The drive motor of a laboratory shaker, 42 mm in diameter and 110 g, stands in an opening of the chassis with its mounting face level with the chassis's underside, and this bracket holds it there and lets it move 2 mm either way along y to tension a flat belt. From the motor's axis, the opening is 44 mm wide in x and 48 mm long in y, the chassis has M4 threads at x = ±29, and the motor has M3 threads 5 mm deep at x = ±12.5 and a boss 10 mm across and 1.5 mm high. The motor takes 7 W at 3,600 rpm and drives through a 16 mm pulley, whose 12 mm hub begins 3.5 mm below the chassis. Plan for 1,000 brackets a year.

Motor face and chassis underside are level, so a flat plate across the opening is enough and nothing needs bending. The load is small: even without losses, 7 W at 377 rad/s is 0.019 N m, or 2.2 N of belt pull at 8.3 mm radius.

The plate is 72 x 30 mm and laps the chassis by 14 mm on each side. It is 2 mm thick. That houses the motor's 1.5 mm boss, lets M3 x 6 screws enter the motor by 4 of its 5 mm, and leaves 1.5 mm to the pulley's hub.

A 10.4 mm hole centres the motor by its boss, and two 3.4 mm holes take its screws. The M4 screws pass through slots 4.5 mm wide, with 4 mm between their end centres, which gives the 2 mm of travel each way. One slackens two screws, slides motor and bracket together, and tightens them again.

I laser-cut it from DC01 sheet, which needs no tool at this volume, and have it zinc plated.

The model, in CadQuery:

```python
"""Motor bracket."""

import cadquery as cq

MOTOR_HOLES = [(-12.5, 0), (12.5, 0)]
BRACKET, BRACKET_T, BRACKET_SLOTS, MOTOR_SHIFT = (72, 30), 2, [(-29, 0), (29, 0)], 4

result = (
    cq.Workplane("XY")
    .box(*BRACKET, BRACKET_T, centered=(True, True, False))
    .edges("|Z")
    .fillet(4)
    .cut(cq.Workplane("XY").circle(5.2).extrude(BRACKET_T))
    .cut(cq.Workplane("XY").pushPoints(MOTOR_HOLES).circle(1.7).extrude(BRACKET_T))
    # they set the belt's tension
    .cut(
        cq.Workplane("XY")
        .pushPoints(BRACKET_SLOTS)
        .slot2D(MOTOR_SHIFT + 4.5, 4.5, 90)
        .extrude(BRACKET_T)
    )
)
```
